A battery pack lies in a moulded pocket of a floor robot, on ribs of the cover below it. Moulding tolerances leave it loose, and it would rattle on every door bar. Fill the play above it.

- Pack: 134 x 38 mm in plan, 0.4 kg, top long edges rounded to 9 mm.
- Pocket roof: flat, about 138 x 39 mm.
- Nominal gap between pack and roof: 1 mm.
- The part stays in the pocket, overhead, while the pack is put in from below.
- It must press lightly, since the cover has to close by hand before its screws go in.
- Dry, indoors, warmed by the pack as it charges.
- One per robot, 50,000 robots a year.

A 1 mm gap that varies from robot to robot calls for something soft. A foam sheet 1.5 mm thick is squeezed by 0.5 mm, a third of its thickness. It still touches if the gap grows by a few tenths, and it doesn't hold the cover open if the gap shrinks.

The pad is 100 x 30 mm. The pack's flat top is only 20 mm wide between its rounded edges, so the pad covers all of the flat and the start of both curves. Its length supports most of the pack and leaves about 19 mm free at each end of the pocket, so placing it needs no care.

It is cut from sheet with a steel-rule die and stuck to the roof, where it stays when the pack is changed. Corners of 3 mm radius keep it from peeling.

The part in build123d (millimetres):

```python
"""Battery pad."""

from math import radians, sin, tan
from build123d import *

DRAFT = 1


def outline(*corners):
    """A polygon; a corner given as (u, v, radius) is rounded."""
    points, edges, ends = [Vector(*c[:2]) for c in corners], [], []
    for k, corner in enumerate(corners):
        here = points[k]
        if len(corner) < 3:
            ends.append((here, here))
            continue
        back, ahead = (points[k - 1] - here).normalized(), (points[(k + 1) % len(points)] - here).normalized()
        half = radians(back.get_angle(ahead)) / 2
        ends.append((here + back * (corner[2] / tan(half)), here + ahead * (corner[2] / tan(half))))
        edges.append(Edge.make_three_point_arc(ends[k][0], here + (back + ahead).normalized() * corner[2] * (1 / sin(half) - 1), ends[k][1]))
    edges += [Edge.make_line(ends[k - 1][1], ends[k][0]) for k in range(len(ends)) if (ends[k - 1][1] - ends[k][0]).length > 1e-6]
    face = Face(Wire(edges))
    return face if face.normal_at().Z > 0 else -face


def rect(u0, u1, v0, v1, r=0):
    return outline(*[(u, v, r) if r else (u, v) for u, v in ((u0, v0), (u1, v0), (u1, v1), (u0, v1))])


def centred(w, h, r=0, at=(0, 0)):
    return rect(at[0] - w / 2, at[0] + w / 2, at[1] - h / 2, at[1] + h / 2, r)


PLANES = {"Z": Plane.XY, "X": Plane.YZ, "Y": Plane.XZ}


def prisms(sketch, start, end, draft=DRAFT, along="Z"):
    """Extrudes sketches from start to end along an axis; the sides lean in by the draft. Along X a sketch is (y, z), along Y (x, z)."""
    sign = -1 if along == "Y" else 1
    base = PLANES[along].offset(sign * start)
    way, solids = base.z_dir * sign * (1 if end > start else -1), []
    for face in [f for s in (sketch if isinstance(sketch, list) else [sketch]) for f in s.faces()]:
        solid = Solid.extrude(face.moved(base.location), way * abs(end - start))
        if draft:
            solid = solid.draft([f for f in solid.faces() if abs(f.normal_at().dot(way)) < 0.5], Plane(base.origin, z_dir=way), draft)
        solids.append(solid)
    return solids


def pad(*args, **words):
    add(prisms(*args, **words))


def flat(plan, thick, *holes):
    with BuildPart() as part:
        pad(plan - list(holes) if holes else plan, 0, thick, 0)
    return part.part


result = flat(centred(100, 30, 3), 1.5)
```
